- Sits on a servo in a drone's body and turns the elevon of a removable wing. It must engage by itself as the wing slides on along the servo's axis.
- Datum: the outer end of the servo's spline, on its axis.
- Servo: spline 4.8 mm, 21 teeth, 3 long, with an M2 thread in its end. The screw's head is 4 across and 1.6 high.
- Wing side: a face 3.6 beyond the datum with two slots on a line through the axis. One is 4.5 to one side, 7.5 deep; the other 5.8 to the opposite side, 5.5 deep. They are 2.65 high and, along that line, 3.45 long, flared to 4.25 by 5.05 at the mouth.
- The loose elevon may hang 20 degrees off as the wing goes on.
- Peak torque 0.18 N m, both ways.
- The left side's slots are a mirror image.
- 3,000 a year.

Two pins on a flat plate fill the slots' height, and have 0.85 mm of play along them. At peak torque each bears 180 / 10.3 = 17.5 N. Taken halfway along the longer pin, that bends its 2.6 mm root with about 38 MPa. Polycarbonate yields at about 60. Sharp corners at the pins' roots would more than double the stress there, to over 76 MPa, and under a torque that works both ways they could crack. So both roots have a radius of 0.8 mm: the peak is about 1.3 x 38 = 49 MPa, and the radius, 4.2 across at the plate, fits inside the flared mouths.

The pin at 4.5 is the longer one, so it enters first. With the elevon 20 degrees off, its slot is 1.5 mm out of line. The pin's tip is only 1 mm across, so it still lands inside the 4.25 mouth. It then turns the elevon nearly true before the second pin arrives. The pin at 5.8 would be 2.0 out and would miss, so it must not lead.

The plate is 1.8 thick, and the screw's head is sunk 1.7 into it, clear of the wing. A hub of 8 mm takes the spline.

The horn is symmetrical about the line through its pins, so one injection mould serves both sides.

The model, in build123d:

```python
"""Servo horn. In the servo's frame, with z = 0 on the spline's end. Its two pins enter the wing's slots as the wing is pushed home."""

import math
from build123d import *

def sin(angle):
    return math.sin(math.radians(angle))


def cos(angle):
    return math.cos(math.radians(angle))


def tan(angle):
    return math.tan(math.radians(angle))


DRAFT = 1
FINE_DRAFT = 0.6
SPLINE_D = 4.8
SPLINE_TEETH = 21
HORN_T = 1.8
HORN_FRONT = 14
HORN_REAR = -10
HORN_R = 4.4
HORN_SINK, HORN_FLOOR, HUB_D, HUB_L = 1.7, 1.5, 8, 2.6
PINS, PIN_D, PIN_TIP_D, PIN_POINT = [(-4.5, 7.5), (5.8, 5.5)], 2.6, 1, 2
PIN_ROOT_R = 0.8  # keeps the stress at the pins' roots below yield, and fits inside the slots' mouths


def spline_outline(outer):
    """The servo's spline: 21 teeth on 4.8."""
    return [((outer / 2 - 0.2 * (k % 2)) * cos(180 * k / SPLINE_TEETH), (outer / 2 - 0.2 * (k % 2)) * sin(180 * k / SPLINE_TEETH)) for k in range(2 * SPLINE_TEETH)]


def horn_sockets():
    """The spline's socket and the screw's hole."""
    with BuildPart() as sockets:
        with BuildSketch():
            Polygon(*spline_outline(SPLINE_D), align=None)
        extrude(amount=-HUB_L)
        Cylinder(1.1, HORN_FLOOR, align=(Align.CENTER, Align.CENTER, Align.MIN))
    return sockets.part


face = HORN_FLOOR + HORN_SINK
with BuildPart() as horn:
    with BuildSketch(Plane.XY.offset(face - HORN_T)):
        with Locations((-(HORN_FRONT + HORN_REAR) / 2, 0)):
            SlotOverall(HORN_FRONT - HORN_REAR, 2 * HORN_R)
    extrude(amount=HORN_T)
    with BuildSketch(Plane((0, 0, face - HORN_T), z_dir=(0, 0, -1))):
        Circle(HUB_D / 2)
    extrude(amount=face - HORN_T + HUB_L, taper=DRAFT)
    for v, length in PINS:
        with BuildSketch(Plane.XZ.shift_origin((-v, 0, face))):
            shank = length - PIN_POINT
            Polygon((0, 0), (PIN_D / 2, 0), (PIN_D / 2 - shank * tan(FINE_DRAFT), shank), (PIN_TIP_D / 2, length), (0, length), align=None)
        revolve(axis=Axis((-v, 0, 0), (0, 0, 1)))
    plate_top = horn.faces().sort_by(SortBy.AREA)[-1]
    fillet([edge for root in plate_top.inner_wires() for edge in root.edges()], PIN_ROOT_R)
    with Locations((0, 0, face)):
        Hole(2.2, HORN_SINK)
    add(horn_sockets(), mode=Mode.SUBTRACT)

result = horn.part
```
